Design the side frame that carries a flush actuator's drive. Datum: plunger axis and housing seat; x along the axles, places are (y,z), mm.

- Axles, 3x32, start at x=-7.5: (0,37.2), (3.7,54.8), (17,20.9). They carry a 19 mm roller 4.8 mm off centre from x=-4.15, a gear from x=5, and a 7.4 mm lever centred on x=0.
- Motor: 20 mm, 15 across flats, x=-16.8 to 8.2, at (10.5,71.4).
- Closing plate: x=22.8.
- Switch: two 2.6 mm posts 8.3 apart about (15.8,49.4), on a 118° line; body from x=-3.5.
- Board tabs: 1.6x9.4 at y=-27.3, z=12 and 48.
- Housing: 2 mm rib at y=-20.5; screw at x=-16.5, y=-4, z=1.
- Button well: stands on z=64.8, located at y=-3.3 up to z=88.2.
- Stops: 13 mm plunger head at z=21; lever 19.5° below level.

Loads: drive 52 N, button 100 N. 40,000 yearly, without slides.

One moulding in glass-filled nylon holds all the drive's places in a single tool, stiffly enough for the gears. Everything stands on a 2.5 mm wall and points along the axles, so the tool opens in one pull and the drive is loaded from one side.

The axles sit in blind holes and can't work out through the wall. Bosses set the end play of gear and lever, and a ring-shaped ridge keeps the roller in place. The motor drops into a cup that passes through the wall; a half-round cradle supports its lower side further in.

Three pillars reach the closing plate and are cored from behind to keep their walls even. One small peg overlaps the plunger head's edge by 1.3 mm and stops it; another stops the lever.

Two toes straddle the housing's rib. The foot's screw slot is open at its end, so it needs no side core. A tenon on top locates the button's well.

The model, in CadQuery:

```python
"""Gear frame. X, Y and Z here are the brief's y, z and x, and the housing seat is at Y = 54."""

from math import asin, atan2, cos, degrees, radians, sin, tan
import cadquery as cq

WALL = 1.8
ROOT_R = 0.4  # at the roots of ribs and bosses
TOP_Z = 146
BASE_Z = 54
FRONT_RIB_Y = -20.5
FEET, FOOT_Z, FOOT_W, FOOT_T = [(-16.5, -4), (30, -4)], 55, 8, 3  # screw places: the first is this frame's, the second the closing plate's
HEAD_Z = 66
HEAD_H = 9
HEAD_D = 13
PLUNGER_TRAVEL = 9.8
HEAD_TOP = HEAD_Z + HEAD_H
MODULE = 0.6
PINION_TEETH = 12
WHEEL_TEETH = 48
END_PLAY = 0.15
AXLE_D = 3
AXLE_X = -7.5
AXLE_HOLE = 3.05
CENTRES = MODULE * (PINION_TEETH + WHEEL_TEETH) / 2 - 0.05  # the tooth force takes up the play of the bores
UPPER_ANGLE = 78
MOTOR_ANGLE = 68
THROW = 4.8
ROLLER_D = 19
ROLLER_L = 8
THRUST_H = 1
GEAR_X = 5
ROLLER_X = GEAR_X - THRUST_H - ROLLER_L - END_PLAY
MOTOR_D = 20
MOTOR_FLATS = 15
MOTOR_L = 25
MOTOR_X = 8.2
HOOD_X = 4.6


def polar(start, radius, angle):
    return (start[0] + radius * cos(radians(angle)), start[1] + radius * sin(radians(angle)))


LOWER_AXLE = (0, 91.2)
UPPER_AXLE = polar(LOWER_AXLE, CENTRES, UPPER_ANGLE)
MOTOR_AT = polar(UPPER_AXLE, CENTRES, MOTOR_ANGLE)
FRAME_X = -9.5
FRAME_T = 2.5
PLATE_X = 22.8
FRAME_FRONT, FRAME_STEP, FRAME_REAR, FRAME_TOP = -30.3, -7.6, 21.7, 137
TENON_Y, TENON_W = -3.3, 3.4
PILLARS, PILLAR_D, WIRE_HOLE = [(16, 62), (-13.6, 114.6), (-3.5, 130)], 6.4, (18.4, 111.5)
INNER_X = FRAME_X + FRAME_T
SWITCH_POST_D = 2.6
SWITCH_POSTS = [(4.7, -4.15), (4.7, 4.15)]
SWITCH_OFFSET = 3.3
SWITCH_FREE = 2.5
SWITCH_PRESS = 1.8
SWITCH_X, SWITCH_ANGLE = -3.5, 28
SWITCH_PIN = polar(LOWER_AXLE, THROW + ROLLER_D / 2 + SWITCH_FREE - SWITCH_PRESS, SWITCH_ANGLE)
SWITCH_AT = polar(SWITCH_PIN, SWITCH_OFFSET, SWITCH_ANGLE + 90)
BUTTON_Y = -20
BUTTON_Z = 139.7
BUTTON_TRAVEL = 18.5
DECK_Z = 140.2
DECK_T = 2
PAD_H = 0.6
DECK_TOP, WELL_Z = DECK_Z + DECK_T, BUTTON_Z - BUTTON_TRAVEL - PAD_H
SHOULDER_Z = WELL_Z - WALL  # the button well stands on gear frame and closing plate
LEVER_ARM = 17
LEVER_W = 7.4
CHEEK_T = 1.8
BELLY = 0.8
LEVER_ROLLER_D = 8
LEVER_ANGLE = degrees(atan2(BUTTON_TRAVEL / 2, LEVER_ARM - BUTTON_Y))
LEVER_END = degrees(asin(PLUNGER_TRAVEL / LEVER_ARM - sin(radians(LEVER_ANGLE))))
PIVOT = (LEVER_ARM, HEAD_TOP + LEVER_ROLLER_D / 2 - LEVER_ARM * sin(radians(LEVER_ANGLE)))
AXLES = [LOWER_AXLE, UPPER_AXLE, PIVOT]
BOARD_Y = -26.5
BOARD_T = 1.6
TAB_Z = [66, 102]
TAB_H = 10


def level(z, at=(0, 0)):
    return cq.Workplane("XY", origin=(at[0], at[1], z))


def cones(places, d, z0, z1, draft=0.5):
    """Round bosses or core pins, d across at z0 and narrowing toward z1."""
    height = abs(z1 - z0)
    cone = cq.Solid.makeCone(
        d / 2, d / 2 - height * tan(radians(draft)), height, cq.Vector(0, 0, z0), cq.Vector(0, 0, z1 - z0)
    )
    return cq.Workplane("XY").pushPoints(places).eachpoint(lambda loc: cone.moved(loc))


def block(at, width, height, z0, z1, draft=0.5):
    """A rectangular block that narrows from z0 toward z1."""
    inset = 2 * abs(z1 - z0) * tan(radians(draft))
    return (
        level(z0, at)
        .rect(width, height)
        .workplane(offset=z1 - z0)
        .rect(width - inset, height - inset)
        .loft(ruled=True)
    )


def motor_body(grow, z0, z1, draft=0.5, lower=False):
    """The motor's section, drafted from z0 toward z1; lower keeps only its lower half."""
    middle = (MOTOR_AT[0], MOTOR_AT[1] - (MOTOR_D if lower else 0))
    flats = block(middle, MOTOR_FLATS + 2 * grow, 2 * MOTOR_D, z0, z1, draft)
    return cones([MOTOR_AT], MOTOR_D + 2 * grow, z0, z1, draft).intersect(flats)


def frame_plate():
    """Plate of the gear frame: toes astride the front rib, a tenon for the button well, slots for the board."""
    plate = (
        level(FRAME_X)
        .polyline([
            (FRAME_FRONT, BASE_Z), (FRAME_REAR, BASE_Z), (FRAME_REAR, FRAME_TOP),
            (FRAME_STEP, FRAME_TOP), (FRAME_STEP, SHOULDER_Z), (FRAME_FRONT, SHOULDER_Z),
        ])
        .close()
        .extrude(FRAME_T)
        .edges("|Z")
        .fillet(2)
    )
    toes = (
        level(FRAME_X)
        .pushPoints([(FRONT_RIB_Y - 2.4, BASE_Z), (FRONT_RIB_Y + 2.4, BASE_Z)])
        .rect(2.6, 6)
        .extrude(FRAME_T)
        .edges("|Z")
        .fillet(0.8)
    )
    tenon = (
        level(FRAME_X, (TENON_Y, FRAME_TOP))
        .rect(TENON_W, 2 * (DECK_TOP - FRAME_TOP))
        .extrude(FRAME_T)
        .edges("|Z")
        .fillet(0.8)
    )
    slots = (
        level(FRAME_X)
        .pushPoints([(BOARD_Y - BOARD_T / 2, z) for z in TAB_Z])
        .rect(BOARD_T + 0.3, TAB_H + 0.2)
        .extrude(FRAME_T)
    )
    return plate.union(toes).union(tenon).cut(slots)


def motor_pocket():
    """Room for the motor; it widens toward its mouth."""
    return motor_body(0.27, MOTOR_X, MOTOR_X - MOTOR_L)


def pillar_cores():
    return cones(PILLARS, 3.6, FRAME_X, PLATE_X - 10.5)


def foot(root, screw):
    """A forked lug that reaches from a wall at x = root to under its screw."""
    x, y = screw
    reach = 3.3 if x > root else -3.3
    lug = block((y, FOOT_Z + FOOT_T / 2), FOOT_W, FOOT_T + 0.08, root, x + reach)
    fork = (
        cq.Workplane("XZ", origin=(y, 0, x + reach))
        .slot2D(2 * abs(reach) + 3.2, 3.2, 90)
        .extrude(-TOP_Z)
    )
    return lug.cut(fork)


thrust = ROLLER_X - 2 * END_PLAY
lever_stop = polar(polar(PIVOT, 28.5, 180 + LEVER_END), BELLY + 1.5, 270 + LEVER_END)

frame = frame_plate().cut(level(FRAME_X, WIRE_HOLE).circle(1.6).extrude(FRAME_T))
frame = frame.union(foot(FRAME_X, FEET[0]))

# cradle and cup for the motor
frame = frame.union(motor_body(1.9, FRAME_X, HOOD_X - 0.4, 0.6, lower=True))
frame = frame.union(motor_body(1.9, FRAME_X, MOTOR_X - MOTOR_L - 1.6, 0.6))
frame = frame.cut(motor_pocket())
frame = frame.cut(level(MOTOR_X - MOTOR_L, MOTOR_AT).slot2D(17, 6.4, 90).extrude(-2))

for places, d, end in (
    (PILLARS, PILLAR_D, PLATE_X),
    ([LOWER_AXLE], 6.2, thrust),
    ([UPPER_AXLE], 6, GEAR_X - END_PLAY),
    ([PIVOT], 7, -LEVER_W / 2 - END_PLAY),
    ([(0, HEAD_TOP + 2)], 4.05, 1.3 - HEAD_D / 2),  # the last two stop plunger and lever
    ([lever_stop], 3.1, CHEEK_T - LEVER_W / 2),
):
    frame = frame.union(cones(places, d, INNER_X - 1, end))
    roots = [frame.edges(cq.selectors.NearestToPointSelector((y, z, INNER_X))).val() for y, z in places]
    frame = frame.newObject(roots).fillet(ROOT_R)

# ridge that keeps the roller on its eccentric
frame = frame.union(level(INNER_X, LOWER_AXLE).circle(7.5).circle(6).extrude(thrust - INNER_X))

frame = frame.cut(cones(PILLARS, 2.55, PLATE_X, PLATE_X - 9))
frame = frame.cut(pillar_cores())
frame = frame.cut(level(AXLE_X).pushPoints(AXLES).circle(AXLE_HOLE / 2).extrude(GEAR_X - AXLE_X))
frame = frame.cut(cones([UPPER_AXLE], AXLE_D + 0.3, GEAR_X, AXLE_X + 7.5, 1))

posts = [polar(polar(SWITCH_AT, x, SWITCH_ANGLE), y, SWITCH_ANGLE + 90) for x, y in SWITCH_POSTS]
frame = frame.union(cones(posts, 5, INNER_X, SWITCH_X))
frame = frame.cut(level(FRAME_X).pushPoints(posts).circle((SWITCH_POST_D + 0.1) / 2).extrude(SWITCH_X - FRAME_X))

result = frame
```
